Learners land their quadcopter while it still drifts forward. Two runners, one a side, keep its feet from digging into grass and help it over mat edges 10 mm high.

Requirements for one runner, in mm from the point midway between its two feet, on the axis of their openings, 4 above the floor:
- It passes through an eye in each foot: opening 4.1 wide and 5.3 high, corners rounded 0.7, with a 0.3 lead-in.
- A 1.5 pin crosses each eye horizontally at 39.4 ahead and behind, tight in the eye.
- It goes in from the front. The front eye's forward face lies 41.8 ahead on the axis and leans 17° back at its top.
- If the craft noses over, its whole weight of 5.3 N may rest on one front tip.
- It has to be replaceable with hand tools.
- 600 a year.

The eyes' openings leave room for a rail 3.6 mm wide and 4.8 mm high, with 0.25 mm of play all round and edges rounded by 0.7 mm.

The front turns up on a 24 mm radius through 63° and ends in a short straight. At the height of a 10 mm mat edge the underside slopes at about 47°, so the rail can climb. The tip stands about 65 mm ahead of the front eye; 5.3 N there gives 345 N mm on some 12 mm³ at the pin hole, or 29 MPa, which PA12 bears.

It is powder printed lying flat, so the layers run along its length and bending does not split them.

A stop 5.8 mm wide, cut to the slope of the front eye's face, ends the slide where the pin holes line up. Those holes are 2 mm, so the 1.5 mm pins grip only the eyes and pass freely through the rail. With the pins driven out, it slides forward and off.

The part in FreeCAD (millimetres):

```python
"""Skid."""

import math

import FreeCAD as App
import Part
from FreeCAD import Vector

DECK = 57  # deck and motor seats above the floor
ARM_DEPTH = 15
BELLY = DECK - ARM_DEPTH
STRUT_TOP, STRUT_FOOT = (19.5, 30.5), (38.8, 43)  # x of the inner and outer edge
EYE_H = 8
SKID_W, SKID_H, SKID_EDGE = 3.6, 4.8, 0.7
SKID_REAR, SKID_BEND, SKID_R, SKID_RISE, SKID_TIP = 78.5, -78, 24, 63, 10.5
SKID_STOP_L, SKID_STOP_W, SKID_STOP_H = 2, 5.8, 2.4  # meets the front eye when the pin holes are in line
PIN_CLEAR = 2
SKID_Z = EYE_H / 2
PIN_X = (sum(STRUT_FOOT) + (sum(STRUT_TOP) - sum(STRUT_FOOT)) * SKID_Z / BELLY) / 2

eye_face = lambda z: -STRUT_FOOT[1] + (STRUT_FOOT[1] - STRUT_TOP[1]) * (SKID_Z + z) / BELLY


def bend_point(radius, angle):
    """Point on the bend, with the angle in degrees from its start."""
    a = math.radians(angle)
    return Vector(SKID_BEND - radius * math.sin(a), -SKID_W / 2, SKID_R - radius * math.cos(a))


half = SKID_H / 2
inner, outer = SKID_R - half, SKID_R + half
rise = math.radians(SKID_RISE)
tip_dir = Vector(-math.cos(rise), 0, math.sin(rise))
tip = tip_dir * SKID_TIP

rear_top = Vector(SKID_REAR, -SKID_W / 2, half)
rear_end = Vector(SKID_REAR + half, -SKID_W / 2, 0)
rear_bottom = Vector(SKID_REAR, -SKID_W / 2, -half)
inner_start, inner_mid, inner_end = [bend_point(inner, a) for a in (0, SKID_RISE / 2, SKID_RISE)]
outer_start, outer_mid, outer_end = [bend_point(outer, a) for a in (0, SKID_RISE / 2, SKID_RISE)]
tip_end = bend_point(SKID_R, SKID_RISE) + tip + tip_dir * half

profile = Part.Wire([
    Part.LineSegment(rear_top, inner_start).toShape(),
    Part.Arc(inner_start, inner_mid, inner_end).toShape(),
    Part.LineSegment(inner_end, inner_end + tip).toShape(),
    Part.Arc(inner_end + tip, tip_end, outer_end + tip).toShape(),
    Part.LineSegment(outer_end + tip, outer_end).toShape(),
    Part.Arc(outer_end, outer_mid, outer_start).toShape(),
    Part.LineSegment(outer_start, rear_bottom).toShape(),
    Part.Arc(rear_bottom, rear_end, rear_top).toShape(),
])
skid = Part.Face(profile).extrude(Vector(0, SKID_W, 0))
skid = skid.makeFillet(SKID_EDGE, [e for e in skid.Edges if abs(abs(e.CenterOfMass.y) - SKID_W / 2) < 1e-4])

low, high = -SKID_STOP_H / 2, SKID_STOP_H / 2
corners = [
    (eye_face(low), low),
    (eye_face(high), high),
    (eye_face(high) - SKID_STOP_L, high),
    (eye_face(low) - SKID_STOP_L, low),
]
points = [Vector(x, -SKID_STOP_W / 2, z) for x, z in corners]
stop = Part.Face(Part.makePolygon(points + points[:1])).extrude(Vector(0, SKID_STOP_W, 0))
skid = skid.fuse(stop).removeSplitter()

sink_r = PIN_CLEAR / 2 + 0.2
for a in (1, -1):
    skid = skid.cut(Part.makeCylinder(PIN_CLEAR / 2, SKID_W + 2, Vector(a * PIN_X, -SKID_W / 2 - 1, 0), Vector(0, 1, 0)))
    for s in (1, -1):
        # 90 degree countersink
        skid = skid.cut(Part.makeCone(sink_r, 0, sink_r, Vector(a * PIN_X, s * SKID_W / 2, 0), Vector(0, -s, 0)))

result = skid
Part.show(result)
```
